The stem of a drawer key fits over a fixed post inside the lock and joins the key's toothed bit to its finger grip. Sizes in mm; lengths are from the open end.
- Post: 2.5 in diameter and 12.6 long, standing on a 5 mm collar. The open end rests on the collar.
- Keyhole: 6.5 in diameter, in a plate 1.21 thick; the post's tip is level with the plate's back face.
- Bit: 1.9 thick and 12.2 long, starting at the open end. Its root is 2.1 from the axis.
- Grip: a disc 18 across and 1.9 thick, in the same plane as the bit.
- Load: 0.5 N m of turning.
- The stem must leave room for fingers outside the plate.
- 150 a year.

A stem that turns on a post wants a true bore, so it is turned from S235 bar, 5.8 in diameter, which leaves 0.35 all round in the keyhole. The bore is 2.8 for the 2.5 post, and 14 deep. That is 1.4 more than the post, so the open end always seats on the collar.

Bit and grip are silver-brazed into milled slots 2.1 wide, which leaves 0.1 a side for the braze. The bit's seat is blind, with its floor 2.1 from the axis. That keeps 0.7 mm of steel over the bore and stops braze from running into it. The grip's slot goes right through the other end.

At 42 long, about 28 mm stands outside the plate. On the plain bored section, 0.5 N m gives 500 x 2.9 / 105, about 14 MPa, so fit decides the diameter and strength doesn't.

The model, in CadQuery:

```python
"""Key barrel."""

from math import sqrt
import cadquery as cq

POST_SEAT = 12.6
BARREL, BARREL_LENGTH, BORE, BORE_DEEP = 5.8, 42, 2.8, 14
KEY_SHEET = 1.9
KEY_SLOT = 2.1
BIT_ROOT = 2.1
BIT_END = POST_SEAT - 0.4  # the bit clears the plate only when the key is home
BOW_SEAT = 5
SEAT_END = BIT_END - sqrt(KEY_SLOT**2 - KEY_SHEET**2) / 2  # the bit's corners butt against the seat's round end

barrel = (
    cq.Workplane("YZ")
    .circle(BARREL / 2)
    .extrude(BARREL_LENGTH)
    .faces("<X")
    .workplane(origin=(0, 0, 0))
    .hole(BORE, BORE_DEEP)
)

bit_seat = (
    cq.Workplane("XZ", origin=(0, BIT_ROOT, 0))
    .slot2D(2 * SEAT_END + KEY_SLOT, KEY_SLOT)
    .extrude(-BARREL)
)

bow_seat = (
    cq.Workplane("XZ", origin=(BARREL_LENGTH, 0, 0))
    .slot2D(2 * BOW_SEAT + KEY_SLOT, KEY_SLOT)
    .extrude(BARREL, both=True)
)

result = barrel.cut(bit_seat).cut(bow_seat)
```
